On a dredging robot, two parallel arms on each side swing on pins at the front of the frame, and this post holds the inner ends of one side's pins. It stands on a cross member 60 mm wide. Measured from that member's top, the pins lie 92 and 198 mm up, in sleeves of 31.8 mm diameter and 63 mm length that cross the post. The post's arm-side face is 180 mm from the robot's centreline, and a deck ends at 115 mm. When the blade hits an obstacle, the post takes up to 6.7 kN rearward at the lower pin and 6.5 kN forward at the upper one. It works under water, and its top must be closed by a welded cap. The shop needs 40 a year.

The two forces oppose each other, so the largest moment lies at the lower pin: 6.5 kN × 106 mm = 689 N m. A 60 × 60 × 3 mm square tube of S235 has a section modulus of about 11,300 mm³ there, with its holes, which gives 61 MPa. If this post had to carry the whole pin load alone, that would only double. The tube also matches the cross member's width, so it welds on flush.

It is sawn square at the foot and at 30° on top. Its length is 248 mm on the axis, and the low side still leaves 17 mm of wall above the upper hole. Both 32 mm holes go through both walls and are drilled in a jig, so each sleeve is held by two walls. The bores are reamed in line afterwards, which takes out the welding distortion.

The model, in FreeCAD:

```python
"""Inner post."""

import math

import FreeCAD as App
import Part
from FreeCAD import Vector


def tan(degrees):
    return math.tan(math.radians(degrees))


TUBE, WALL, CORNER = 60, 3, 5
RAIL_Z = 270
FLOOR_Z = RAIL_Z + TUBE
INNER_POST_H = 248
INNER_POST_SLOPE = 30
PIVOT_Z = (528, 422)
POST_SLEEVE_D = 32


def rounded_bar(size, corner, length):
    """A square bar along z with rounded corners, centred on the axis."""
    bar = Part.makeBox(size, size, length, Vector(-size / 2, -size / 2, -TUBE))
    upright = [e for e in bar.Edges if e.BoundBox.ZLength > length / 2]
    return bar.makeFillet(corner, upright)


def sawn(length, mitre):
    """A length of tube along z, cut at both ends."""
    stock = length + 2 * TUBE
    outer = rounded_bar(TUBE, CORNER, stock)
    inner = rounded_bar(TUBE - 2 * WALL, CORNER - WALL, stock)
    side = Part.makePolygon([
        Vector(-TUBE, -TUBE, 0),
        Vector(TUBE, -TUBE, 0),
        Vector(TUBE, -TUBE, length + TUBE * tan(mitre)),
        Vector(-TUBE, -TUBE, length - TUBE * tan(mitre)),
        Vector(-TUBE, -TUBE, 0),
    ])
    keep = Part.Face(side).extrude(Vector(0, 2 * TUBE, 0))
    return outer.cut(inner).common(keep)


POST_HOLES = [z - FLOOR_Z for z in PIVOT_Z]

piece = sawn(INNER_POST_H, -INNER_POST_SLOPE)
for z in POST_HOLES:
    piece = piece.cut(Part.makeCylinder(POST_SLEEVE_D / 2, 2 * TUBE, Vector(-TUBE, 0, z), Vector(1, 0, 0)))

result = piece.removeSplitter()
Part.show(result)
```
